One bracket holds both the sensor and the pusher of a sorting station, so that students can slide the station along the conveyor as a unit.

Datum: on the conveyor rail's outer face, on the centreline of its slot. x runs along the belt, y across toward it, z up.
- Rail: 20 high, with a slot that takes M5 nuts anywhere along z 0.
- Pusher: an air cylinder with an M8 × 1 nose, its axis along y at x 0, z 25. It pushes with 39 N.
- Sensor: M12 × 1, upright at x 8, y 46, threaded from z 38 to 73, with a nut 18 across flats and 6 high on each side of the bracket.
- Workpieces pass under the sensor with their tops at z 33.

Volume: 200 a year. Dry indoor use.

The pusher needs an upright plate and the sensor a level one above the belt, so a single bend does it: an L in 3 mm DC01, laser-cut, folded and zinc plated.

The upright leg lies against the rail from z −10, its lower edge, and takes two M5 screws 20 apart, so the station can't turn on the slot. The cylinder's nose passes through an 8.2 mm hole. Its 39 N acts 25 mm above the screws; across the 27 mm of metal left beside their holes that gives 39 × 25 / 40 = 24 MPa.

The level leg's top is at z 56, which puts the sheet in the middle of the sensor's thread with room for both nuts and for height setting. The leg runs 14 mm past the sensor's axis. The width of 38 leaves 11 mm beside it, just more than the nut's 10.4 mm corner radius.

The model, in build123d:

```python
"""Capacitive bracket. Here y 0 is the sensor's axis, 46 in from the rail's outer face; x and z are as in the brief."""

from build123d import *

UP = (0, 0, 1)
RIGHT = (1, 0, 0)
REAR = (0, 1, 0)
CUT = Mode.SUBTRACT
SIDES = (-1, 1)
CLEAR = {2.5: 2.9, 3: 3.4, 4: 4.5, 5: 5.5, 6: 6.6, 10: 10.5}
POST = 20
RAIL_Z = 916
RAIL_OFF = 36
RAIL_FACE = RAIL_OFF + POST / 2
BRACKET_T = 3
SENSOR_LAG = 8
STATION_W = 38
STATION_SCREW = 10
STATION_TOP, STATION_HOLE = (986, 972, 972), (12.2, 6.2, 12.2)
PUSHER_Z = 941


def seat(point, axis=UP, along=None):
    """The place whose z points along axis and whose x points along `along`."""
    return Plane(origin=point, x_dir=along or (REAR if abs(axis[0]) > 0.9 else RIGHT), z_dir=axis).location


def boss(d, start, axis, length, mode=Mode.ADD):
    """Feature: a cylinder from start along axis."""
    with Locations(seat(start, axis)):
        Cylinder(d / 2, length, align=(Align.CENTER, Align.CENTER, Align.MIN), mode=mode)


def bore(d, start, axis, depth):
    """Feature: a round hole with a flat floor."""
    boss(d, start, axis, depth, CUT)


def bent(line, t):
    """Section of a sheet that lies to the left of line, bent at an inner radius of one thickness."""
    near = [Vector(p) for p in line]
    ways = [(b - a).normalized() for a, b in zip(near, near[1:])]
    lefts = [Vector(-w.Y, w.X) for w in (ways[0], *ways, ways[-1])]
    far = [p + (m + n) * (t / (1 + m.dot(n))) for p, m, n in zip(near, lefts, lefts[1:])]
    with BuildSketch() as section:
        Polygon(*near, *far[::-1], align=None)
        for k in range(1, len(near) - 1):
            outer, inner = (near[k], far[k])[::1 if ways[k - 1].cross(ways[k]).Z > 0 else -1]
            fillet(section.vertices().sort_by_distance(outer)[0], 2 * t)
            fillet(section.vertices().sort_by_distance(inner)[0], t)
    return section.sketch


def folded(plane, line, t, span):
    """Feature: the bent section drawn on plane, between two distances along its normal."""
    low, high = span if isinstance(span, tuple) else (-span / 2, span / 2)
    extrude(plane.offset(low) * bent(line, t), high - low, dir=plane.z_dir)


def holes(d, points, z=0, depth=12):
    """Feature: upright holes that reach depth to each side of z."""
    with Locations(*[(x, y, z) for x, y in points]):
        Cylinder(d / 2, 2 * depth, mode=CUT)


def round_corners(part, radius, axis, *near):
    """Feature: rounds the edges along axis that lie nearest to the given points."""
    edges = part.edges().filter_by(axis)
    fillet([min(edges, key=lambda e: (e.center() - Vector(p)).length) for p in near], radius)


k = 2

face, top = -RAIL_FACE - BRACKET_T, STATION_TOP[k] - RAIL_Z
with BuildPart() as bracket:
    folded(Plane.YZ, [(14, top), (face, top), (face, -POST / 2)], BRACKET_T, STATION_W)
    round_corners(bracket, 3, Axis.Z, *[(s * STATION_W / 2, 14, top) for s in SIDES])
    holes(STATION_HOLE[k], [(SENSOR_LAG, 0)], top)
    bore(8.2, (0, face, PUSHER_Z - RAIL_Z), REAR, BRACKET_T)  # M8 x 1 nose
    for s in SIDES:
        bore(CLEAR[5], (s * STATION_SCREW, face, 0), REAR, BRACKET_T)

result = bracket.part
```
